The electronics of a robot sit in a pocket of its cast frame, behind a flat steel cover 3 mm thick. This piece seals the joint.
- The cover is 176 × 204 mm with 12 mm corners.
- The pocket's opening is 136 × 168 mm with 8 mm corners, centred on the cover.
- The frame's face round the opening is left as cast and painted.
- Six M5 screws at x = ±78 and y = −84, 0 and 84 hold the cover.
- On each screw a tube 8 mm in diameter and 4 mm long keeps cover and frame apart.
- IP67, with coolant and weld spatter outside.
- The cover comes off for service and goes back on the same seal.
- 500 a year.

An as-cast face is too uneven for a thin rubber sheet, and a 3 mm cover would bow between its screws if it had to squeeze a hard seal. So the seal is soft, thick foam. It must be a closed-cell grade, since open cells would soak up coolant.

It is 6 mm thick when free. The spacer tubes stop the cover at 4 mm, so it is always squeezed by a third, however hard the screws are pulled, and it isn't crushed at service.

The frame is 20 mm wide at the sides and 18 at top and bottom, and covers the whole land. The 8 mm holes fit snugly round the tubes, with 6 mm of foam on either side at the middle screws. It is cut in one piece on a steel-rule die, so there is no joint to leak.

CAD program (FreeCAD, mm):

```python
"""Cover gasket."""

import FreeCAD as App
import Part
from FreeCAD import Vector


def grid_of(xs, ys):
    return tuple((x, y) for x in xs for y in ys)


FOAM = 6
COVER_SPACER_OUTSIDE = 8
BOARD_COVER, BOARD_OPENING = (176, 204), (136, 168)
BOARD_COVER_BOLT_SPOTS = grid_of((-78, 78), (-84, 0, 84))


def pad(wide, high, radius, thick):
    """A rounded rectangle, centred on the origin and standing on z = 0."""
    box = Part.makeBox(wide, high, thick, Vector(-wide / 2, -high / 2, 0))
    corners = [e for e in box.Edges if abs(e.tangentAt(e.FirstParameter).z) > 0.99]
    return box.makeFillet(radius, corners)


thick = FOAM
outside = pad(*BOARD_COVER, 12, thick)
opening = pad(*BOARD_OPENING, 8, thick)
holes = [Part.makeCylinder(COVER_SPACER_OUTSIDE / 2, thick, Vector(x, y, 0)) for x, y in BOARD_COVER_BOLT_SPOTS]

seal = outside.cut([opening, *holes])

result = seal
Part.show(result)
```
